The bracket that carries a hopping leg clamps onto a 10 mm carbon boom, and this is the clamp's upper half. Take the point on the boom's axis above the leg as datum. The lower half is 60 mm long and 26 mm wide, centred there, with its flat face 0.4 mm below the axis. Its four M4 holes lie 10 mm along and 9 mm across from the datum, with 5 mm lock nuts seated 8 mm below the axis. A 3 x 20 mm pin crosses the boom 22 mm inboard. With the screws slack, the clamp must roll 25 degrees about the boom, and the pin must stop it at both ends. At the first end the pin lies parallel to the flat face; from there the clamp rolls clockwise, as seen looking outboard. A hop twists it against the pin at one end with 1.1 N m, and off the pin at the other with 0.6. Indoor use; three a year from a shop without moulds.

The twist decides the main feature. Friction holds an estimated 1.4 N m once the print has settled: enough for 0.6, too close to 1.1. So the cap has its share of a fan-shaped pocket, 3.4 mm wide, in which the pin sweeps its 25 degrees from flank to flank. With the load about 7.5 mm from the axis on both sides, each end of the pin presses with 1.1 / 0.015 = 73 N, which solid PETG carries. The pocket is 20.8 mm long and leaves at least 2.5 mm of wall at each side.

The flat face stands 0.4 mm above the axis, so the screws close on the boom and not on the lower half. Their heads sit 6 mm above the axis, which suits M4x20 screws. The two heads on each side are only 20 mm apart and share one open recess, with easy access for a key. The cap is printed on end to keep the trough round.

CAD program (CadQuery, mm):

```python
"""Bracket cap."""

import cadquery as cq

ROLL_SPAN = 25
TUBE_D = 10
LEAD_IN = 0.5
M4_HOLE = 4.5
PIN_D = 3
BOOM_PIN_L = 20
BRACKET_PIN_X = -22
PIN_ROOM = 0.4
BRACKET_L = 60
CLAMP_W = 26
CLAMP_GAP = 0.8
CAP_H = 12
CAP_EDGE = 5.5
BRACKET_SCREW_X = 10
CLAMP_SCREW_Y = 9
CLAMP_HEAD_Z = 6
M4_HEAD_ROOM = 8.2


def tube_bore():
    """The tube's bore along X, with a lead-in at its low end."""
    x, r = BRACKET_L / 2, TUBE_D / 2
    return (
        cq.Workplane("XY")
        .polyline([(-x, 0), (-x, r + LEAD_IN), (-x + LEAD_IN, r), (x, r), (x, 0)])
        .close()
        .revolve(360, (0, 0), (1, 0))
    )


def clamp_head_seats(pitch):
    """Screw holes of a clamp's cap, and a recess for each side's pair of heads."""
    holes = (
        cq.Workplane("XY")
        .rarray(2 * pitch, 2 * CLAMP_SCREW_Y, 2, 2)
        .circle(M4_HOLE / 2)
        .extrude(CLAMP_HEAD_Z)
    )
    recesses = (
        cq.Workplane("XY", origin=(0, CLAMP_SCREW_Y - M4_HEAD_ROOM / 2, CLAMP_HEAD_Z))
        .box(
            2 * pitch + M4_HEAD_ROOM,
            CLAMP_SCREW_Y + M4_HEAD_ROOM / 2,
            CAP_H - CLAMP_HEAD_Z,
            centered=(True, False, False),
        )
        .mirror("XZ", union=True)
    )
    return holes.union(recesses)


def roll_pocket():
    """The room that the boom's pin sweeps as the bracket rolls. One pair of flanks sets the leg upright; the other sets its working tilt, and takes the push of each hop"""
    pin = cq.Workplane("XY").box(PIN_D + PIN_ROOM, BOOM_PIN_L + 2 * PIN_ROOM, PIN_D)
    sweep = pin
    for step in (1, 2):
        sweep = sweep.union(pin.rotate((0, 0, 0), (1, 0, 0), -step * ROLL_SPAN / 2))
    return sweep.translate((BRACKET_PIN_X, 0, 0))


result = (
    cq.Workplane("XY", origin=(0, 0, CLAMP_GAP / 2))
    .box(BRACKET_L, CLAMP_W, CAP_H - CLAMP_GAP / 2, centered=(True, True, False))
    .edges("|X and >Z")
    .chamfer(CAP_EDGE)
    .cut(tube_bore())
    .cut(clamp_head_seats(BRACKET_SCREW_X))
    .cut(roll_pocket())
)
```
